The moving arm of a spot-welding gun needs a pivot between two side plates.

- The plates are 12 mm thick with inner faces 128 mm apart. Each has a 16 H7 hole for this part.
- The arm is 65 mm wide, centred between the plates, and turns on insulating bushes of 25 mm bore.
- An 8 mm cap with an 11 mm centre hole lies flat on the outside of each plate, over the hole.
- The plates must be held at their distance here.
- The arm swings 24° for each weld. At full actuator force the pivot carries 14.4 kN.
- Spatter and dust around it; 800 guns a year.

Bending decides the material. Each plate takes 7.2 kN, and the moment at mid-length is about 7.2 kN × 54 mm = 390 N m, or 255 MPa in a 25 mm pin. Mild steel would yield, so the pin is 42CrMo4.

The middle is 24.96 mm across and 128 mm long, a running fit in the bushes. Its shoulders set the distance between the plates. The ends step down to 15.96 mm for the plate holes and stop 0.5 mm short of the outer faces, so the caps rest on the plates and not on the pin.

An M10 thread in each end takes a screw through the cap, which pulls plate and shoulder together. The steps and threads share one axis, so the part is turned and tapped, then blackened against rust.

The model, in OpenSCAD:

```openscad
// Gun pin.

$fn = 96;

SLIP = 0.02;  // off the radius of a pilot or running pin
LEAD = 0.5;  // lead-in chamfer
PITCH = 1.5;
DRILL_POINT = 140;
GUN_HALF = 64;
SIDE_T = 12;
GUN_PIN_D = 25;
GUN_TOP = GUN_HALF + SIDE_T;

THREAD_D = 10;
THREAD_DEPTH = 2 * THREAD_D + 1;
END_R = 8 - SLIP;
BODY_R = GUN_PIN_D / 2 - SLIP;
END_Z = GUN_TOP - 0.5;

// Revolves a lathe profile about z.
module blank() {
    rotate_extrude()
        polygon([
            [0, -END_Z],
            [END_R - LEAD, -END_Z],
            [END_R, -END_Z + LEAD],
            [END_R, -GUN_HALF],
            [BODY_R - LEAD, -GUN_HALF],
            [BODY_R, -GUN_HALF + LEAD],
            [BODY_R, GUN_HALF - LEAD],
            [BODY_R - LEAD, GUN_HALF],
            [END_R, GUN_HALF],
            [END_R, END_Z - LEAD],
            [END_R - LEAD, END_Z],
            [0, END_Z]
        ]);
}

// A tapped hole down from z = 0, with its drilled core and point.
module tapped(d, depth, pitch) {
    r = (d - pitch) / 2;
    drilled = depth + 3 * pitch;
    rotate_extrude()
        polygon([
            [0, -drilled - r / tan(DRILL_POINT / 2)],
            [r, -drilled],
            [r, -depth],
            [d / 2, -depth],
            [d / 2, 1],
            [0, 1]
        ]);
}

difference() {
    blank();
    for (end = [0, 1])
        mirror([0, 0, end])
            translate([0, 0, END_Z])
                tapped(THREAD_D, THREAD_DEPTH, PITCH);
}
```
